A 13 kg lamp tower stands on this part, which closes the robot's inner frame at 464 mm above the floor. Worst load: 137 N sideways, 1,030 mm above it.

Datum: tower axis, x left, y aft.

- Mast on top, a hollow octagon 140 across flats: four M8 from below, radius 66, at 22.5° and every 90°.
- Pillars: four M5 from below, radius 86, at 67.5° and every 90°.
- Frame flanges below with M5 nuts: (±148; 0, ±175), (±90, −185).
- Fan below, 80 mm, blowing up the mast: centre (0, 12), M4 on 71.5 square.
- Behind the frame, on top: circuit board, M3 at (±59; 196, 264); speaker, M5 (±44, 314); fan brackets, M5 (±178; 252, 308).
- Battery strap screws underneath, (±149; −140, 20), must be reachable with the tower on.

Cables pass up into the mast and to the board. It must conduct to earth. Covers leave x ±231. 300 a year.

The tower's moment decides the thickness: 137 N × 1.03 m = 141 N m. The frame screws are 296 mm apart, so each side reacts with 476 N. At the mast's outer screw, 87 mm inboard, that bends the plate with 41 N m. Counting only the mast's 140 mm width less the 9 mm hole, a 5 mm plate has 546 mm³ and sees 76 MPa. S235 carries that easily.

It is laser-cut flat and zinc plated, so earth screws find a conducting face. Fan, board, speaker and brackets screw into tapped holes; mast, pillar and frame screws pass through clearance holes.

The outline is 330 mm wide over the frame and widens to 396 mm behind it, where the fan brackets stand. A 76 mm opening under the mast passes the fan's air. Three 30 mm holes with grommets take the cables, one of them inside the mast. Four 10 mm holes let a long driver through to the battery straps.

The model, in FreeCAD:

```python
"""Top plate."""

import math

import FreeCAD as App
import Part
from FreeCAD import Vector

SIDES = (1, -1)  # the robot's left (+x), then its right
CLEAR = {3: 3.4, 4: 4.5, 5: 5.5, 6: 6.6, 8: 9, 10: 11}  # ISO 273, medium
GROMMET_HOLE = 30
DRIVER_HOLE = 10
VENT_Y = 280
BANK_Y = -60
BANK_STRAP_X = 149
BANK_STRAP_SPAN = 160
SHELF_EARTHS = [(-149, 208), (55, -165)]
FRAME_X = 165
FRAME_Y0 = -202
PANEL_T = 3
PANEL_FLANGE = 30
PANEL_SCREW_Y = (-175, 0, 175)
FRONT_SCREW_X = (-90, 90)
FLANGE_SCREW = 20
TOP_T, SHELF_X, SHELF_Y0, SHELF_Y1 = 5, 198, 225, 335
SHELF_GROMMETS = [(-10, -46), (108, 160), (-108, 160)]
SPEAKER_Y = 314
SPEAKER_EARS = (88, 0)
FAN = 80
FAN_HOLES = 71.5
MAST_FAN_Y = 12  # the fan under the plate, which blows up the mast
LAMP_BOARD_Y = 230
LAMP_BOARD_HOLES = [(x, y) for x in (-59, 59) for y in (-34, 34)]
LAMPS = 8
LAMP_STEP = 360 / LAMPS
PORT_R = 66
PILLAR_R = 86


def corners(dx, dy, x=0, y=0):
    """A rectangular hole pattern; a span of 0 gives a pair."""
    return sorted({(x + a * dx / 2, y + b * dy / 2) for a in SIDES for b in SIDES})


def circle_of(r, count, start=0):
    return [(r * math.cos(a), r * math.sin(a)) for a in (math.radians(start + 360 * k / count) for k in range(count))]


def pegs(points, d, z0, z1):
    return [Part.makeCylinder(d / 2, z1 - z0, Vector(x, y, z0)) for x, y in points]


def holes(shape, points, d):
    return shape.cut(pegs(points, d, -1, TOP_T + 1))


BANK_STRAP_SCREWS = corners(2 * BANK_STRAP_X, BANK_STRAP_SPAN, 0, BANK_Y)
TOP_SCREW_X = FRAME_X + PANEL_T - FLANGE_SCREW
FRONT_TOP_SCREWS = [(x, FRAME_Y0 - PANEL_T + FLANGE_SCREW) for x in FRONT_SCREW_X]
TOP_SCREWS = [(side * TOP_SCREW_X, y) for side in SIDES for y in PANEL_SCREW_Y] + FRONT_TOP_SCREWS
FAN_FEET = corners(0, 56, -FLANGE_SCREW, 0)
SHELF_SCREWS = [(side * (SHELF_X + x), VENT_Y + y) for side in SIDES for x, y in FAN_FEET] + corners(*SPEAKER_EARS, 0, SPEAKER_Y)
LAMP_BOARD_FEET = [(x, y + LAMP_BOARD_Y) for x, y in LAMP_BOARD_HOLES]
MAST_PORTS = circle_of(PORT_R, 4, LAMP_STEP / 2)
PILLARS = circle_of(PILLAR_R, 4, 1.5 * LAMP_STEP)

half = [(FRAME_X, FRAME_Y0 - PANEL_FLANGE), (FRAME_X, SHELF_Y0), (SHELF_X, SHELF_Y0), (SHELF_X, SHELF_Y1)]
outline = [Vector(x, y, 0) for x, y in half + [(-x, y) for x, y in half[::-1]]]
part = Part.Face(Part.makePolygon(outline + outline[:1])).extrude(Vector(0, 0, TOP_T))
part = part.makeFillet(8, [e for e in part.Edges if e.BoundBox.ZLength > TOP_T / 2])
part = holes(part, TOP_SCREWS + PILLARS, CLEAR[5])
part = holes(part, BANK_STRAP_SCREWS, DRIVER_HOLE)
part = holes(part, MAST_PORTS, CLEAR[8])
part = holes(part, SHELF_GROMMETS, GROMMET_HOLE)
part = holes(part, [(0, MAST_FAN_Y)], FAN - 4)
part = holes(part, corners(FAN_HOLES, FAN_HOLES, 0, MAST_FAN_Y), 4)
part = holes(part, SHELF_SCREWS + SHELF_EARTHS, 5)
part = holes(part, LAMP_BOARD_FEET, 3)

result = part
Part.show(result)
```
